A robot arm's cast base is hollow, with its wiring inside, and opens downward. This part closes the opening.

- The base stands on a flat plate. Measured up from that plate, the seat for this part is 4 mm high, in a round recess of 150.5 mm.
- The hollow is about 124 mm across at the seat.
- An O-ring of 1.5 mm cord lies in the seat, in a groove 2 mm wide and 1.2 mm deep on a 65.75 mm radius.
- Four M3 threads, 7 mm deep, lie on a 70.5 mm radius at 45° to the base's axes.
- Nothing may touch the plate below.
- IP54 in a factory; no load but the O-ring's push.
- 500 a year.

The part only has to stay flat against an O-ring, so a plain disc will do. I laser cut it from 3 mm 5052 sheet, which needs no tool at 500 a year, then drill and countersink it in a jig and paint it.

At 150 mm across it drops into the 150.5 mm recess with 0.25 mm all round. Of the 4 mm below the seat it uses 3, which leaves 1 mm of air above the plate.

Raised screw heads wouldn't fit in that 1 mm, so the four holes are countersunk to 6.72 mm for M3 heads that end flush. The sink is 1.66 mm deep and leaves 1.34 mm of straight hole under it. The 3.4 mm holes start 68.8 mm from the centre and the O-ring's groove ends at 66.75 mm. The screws therefore stand outside the seal and need none of their own.

The model, in build123d:

```python
"""Base cover. z = 0 is its underside, 1 mm above the plate, where the countersinks open."""

from functools import cache
from build123d import *

METRIC = {2: (0.4, 3.8, 1.5, 2.4, 4.5), 3: (0.5, 5.5, 2.5, 3.4, 6), 4: (0.7, 7, 3, 4.5, 7.5), 5: (0.8, 8.5, 4, 5.5, 9), 6: (1, 10, 5, 6.6, 11), 8: (1, 13, 6, 9, 15)}
COVER_R = 75
COVER = 3
COVER_SCREW_R = 70.5
COVER_SINK = 6.72  # for ISO 10642 M3
ON = (Align.CENTER, Align.CENTER, Align.MIN)
FLIP = Rot(180, 0, 0)


def circle_of(r, count, start=0, z=0):
    """Places on a bolt circle."""
    return [Rot(0, 0, start + 360 * k / count) * Pos(r, 0, z) for k in range(count)]


COVER_SCREW_PLACES = [at * FLIP for at in circle_of(COVER_SCREW_R, 4, 45)]


@cache
def make_base_cover():
    with BuildPart() as part:
        Cylinder(COVER_R, COVER, align=ON)
        with Locations(*COVER_SCREW_PLACES):
            CounterSinkHole(METRIC[3][3] / 2, COVER_SINK / 2, COVER, 90)
    return part.part


result = make_base_cover()
```
